- Ties together the ends of two cross bars behind a pool chair's seat, and holds the stop on which a lowered armrest bears. One at each side, 400 a year.
- Datum: axis of the upper bar, on which the armrest turns; x to the rear, z up, in mm.
- Upper bar 22 in diameter at (0, 0); lower bar 22 in diameter at (−19.2, −89.0). Outside the plate the lower bar has a flat, 1.5 deep, on which the raised armrest's tail bears.
- Stop: a 16 mm square peg centred at (58.4, 22.4), turned 8.75° from square.
- A wave spring, 34 in outside diameter, presses on the plate's outer face round the upper bar.
- Load: 500 N down on the armrest, 312 ahead of the pivot. The armrest's tail then lifts the peg on a 54 mm lever, about 15 mm outside the plate's outer face.
- It goes under water with the seat.

The armrest's 156 N m comes back through a short tail, so the peg sees 156 / 0.054 = 2.9 kN. That is nearly six times the hand load, and it sets the thickness.

The plate is a rounded triangle round the two bars and the peg, laser-cut from 8 mm 316 and welded to all three. Between the bar's hole and the peg it is at least 41 mm wide. There 2.9 kN on the remaining 43 mm gives about 55 MPa in bending. The armrest bears 19 mm outside the plate's middle, and that twist adds about 60 MPa of shear near the peg.

Round the upper bar the radius is 21 mm, so the whole wave spring lies on steel. The upper bar is welded on the plate's inner face alone, because a bead outside would lift the spring. The other two corners have 20 mm.

The holes locate the parts for welding: 22.3 mm for the bars and a 16.4 mm square for the peg. The square is cut at the peg's angle, so its face lies flat against the armrest's tapered tail without a jig to set it.

CAD program (build123d, mm):

```python
"""End plate, drawn flat: x to the rear, y up (the brief's z), its thickness along z from 0. The origin is the upper bar's axis."""

import math
from build123d import *

BAR_D = 22
REST_HUB = 23
REST_TAIL = 9
REST_TAIL_L = 92
END_PLATE_T = 8
STOP_W = 16
RAISED_STOP, LOWERED_STOP = 86, 55  # along the armrest's tail
STOP_FLAT = 1.5


def polar(length, degrees):
    return Vector(length * math.cos(math.radians(degrees)), length * math.sin(math.radians(degrees)))


def heading(v):
    return math.degrees(math.atan2(v.Y, v.X))


def belt(circles):
    """The face inside a belt laid anticlockwise round circles (x, y, radius)."""
    centres, radii, normals = [Vector(c[:2]) for c in circles], [c[2] for c in circles], []
    for k in range(len(circles)):
        step = centres[(k + 1) % len(circles)] - centres[k]
        normals.append(heading(step) - math.degrees(math.acos((radii[k] - radii[(k + 1) % len(circles)]) / step.length)))
    edges = []
    for k, (centre, r) in enumerate(zip(centres, radii)):
        enter, leave, ahead = normals[k - 1], normals[k], (k + 1) % len(circles)
        if r:
            middle = enter + ((leave - enter) % 360 if r > 0 else -((enter - leave) % 360)) / 2
            edges.append(Edge.make_three_point_arc(*(centre + polar(r, a) for a in (enter, middle, leave))))
        edges.append(Edge.make_line(centre + polar(r, leave), centres[ahead] + polar(radii[ahead], leave)))
    return Face(Wire(edges))


TAIL_TAPER = math.degrees(math.asin((REST_HUB - REST_TAIL) / REST_TAIL_L))


def flank(along, side, half):
    """The centre of a stop, half thick, that lies against the armrest's tail, from its pivot."""
    return Vector(0, -along) + polar(REST_HUB - along * math.sin(math.radians(TAIL_TAPER)) + half, side * (90 - TAIL_TAPER) - 90)


LOW_BAR = flank(RAISED_STOP, -1, BAR_D / 2 - STOP_FLAT)
STOP = flank(LOWERED_STOP, 1, STOP_W / 2).rotate(Axis.Z, 90)


def plate(face, thick, holes=()):
    """A flat piece on z = 0 with round holes (x, y, diameter)."""
    with BuildPart() as flat:
        with BuildSketch():
            add(face)
            for x, y, d in holes:
                with Locations((x, y)):
                    Circle(d / 2, mode=Mode.SUBTRACT)
        extrude(amount=thick)
    return flat.part


with BuildSketch() as outline:
    add(belt([(0, 0, 21), (LOW_BAR.X, LOW_BAR.Y, 20), (STOP.X, STOP.Y, 20)]))
    with Locations(STOP):
        Rectangle(STOP_W + 0.4, STOP_W + 0.4, rotation=-TAIL_TAPER, mode=Mode.SUBTRACT)

result = plate(outline.face(), END_PLATE_T, [(0, 0, BAR_D + 0.3), (LOW_BAR.X, LOW_BAR.Y, BAR_D + 0.3)])
```
